This nut clamps the inner rings of an actuator's two thrust bearings onto the screw. Measure from the outer face of the second bearing.

The screw has an M8 x 1 thread from 0 to 9.5 mm; a coupling follows. The inner ring is 12.5 mm outside with an 8 mm bore. In front of it stands a fixed housing wall, up to 3.4 mm thick, with a 13 mm hole round the screw. Beyond the wall is a bay that is open above, where a spanner can reach.

Tightening torque is 4 N m. The screw reverses constantly at up to 3,000 rpm with 680 N of thrust, and the nut may not creep. It must come off again without a damaged thread when bearings are changed. Make 4,000 a year.

The bearing lies behind a wall, so the nut has a neck, 12 mm across and 4 mm long, which passes the 13 mm hole with 0.5 mm all round and presses on the inner ring. At 4 N m it clamps with about 4 / (0.2 × 0.008) = 2,500 N, well above the working thrust.

The body is 5 mm thick, so the nut ends at 9 mm, inside the thread's length. It is turned from 13 mm square C45 bar, which gives spanner flats without milling; the corners are turned to 16 mm. Zinc plating follows.

An M3 cross hole takes a set screw over a soft pad, which locks the nut without marking the thread. It sits in a corner, where 4 mm of steel lies over the thread; at a flat there is only 2.5 mm. The first 1 mm of the bore is free of thread, so the neck seats on the ring.

The part in FreeCAD (millimetres):

```python
"""Lock nut. Square nut with turned corners and a neck; the set screw sits in one of the corners."""

import FreeCAD as App
import Part
from FreeCAD import Vector

LEAD_IN, THREAD_SINK = 0.3, 0.2
COLLAR_D = 12
LOCK_M = 8
LOCK_D = 16
LOCK_AF = 13
LOCK_T = 5
NECK_L, NECK_RELIEF = 4, 1  # the nut's neck reaches the bearing, with its first turn bored out
LOCK_L = NECK_L + LOCK_T
SET_M = 3
SET_PLACE = App.Placement(Vector(NECK_L + LOCK_T / 2, 0, 0), App.Rotation(Vector(1, 0, 0), -45))
AXIS = Vector(1, 0, 0)


def chamfered_hole(shape, x, d, depth, by=LEAD_IN):
    """Bore the shape along the axis, from its face at x towards the bearing."""
    hole = Part.makeCylinder(d / 2, depth, Vector(x - depth, 0, 0), AXIS)
    sink = Part.makeCone(d / 2, d / 2 + by, by, Vector(x - by, 0, 0), AXIS)
    return shape.cut(hole).cut(sink)


nut = Part.makeCylinder(LOCK_D / 2, LOCK_T, Vector(NECK_L, 0, 0), AXIS)
nut = nut.makeChamfer(LEAD_IN, [e for e in nut.Edges if isinstance(e.Curve, Part.Circle)])
nut = nut.common(Part.makeBox(LOCK_T, LOCK_AF, LOCK_AF, Vector(NECK_L, -LOCK_AF / 2, -LOCK_AF / 2)))

neck = Part.makeCylinder(COLLAR_D / 2, NECK_L, Vector(0, 0, 0), AXIS)
neck = neck.makeChamfer(LEAD_IN, [e for e in neck.Edges if e.BoundBox.XMax < 0.01])
nut = nut.fuse(neck).removeSplitter()

nut = chamfered_hole(nut, LOCK_L, LOCK_M, LOCK_L, THREAD_SINK)
nut = nut.cut(Part.makeCylinder(LOCK_M / 2 + THREAD_SINK, NECK_RELIEF, Vector(0, 0, 0), AXIS))
set_hole = Part.makeCylinder(SET_M / 2, LOCK_D / 2)
nut = nut.cut(set_hole.transformed(SET_PLACE.toMatrix()))

result = nut
Part.show(result)
```
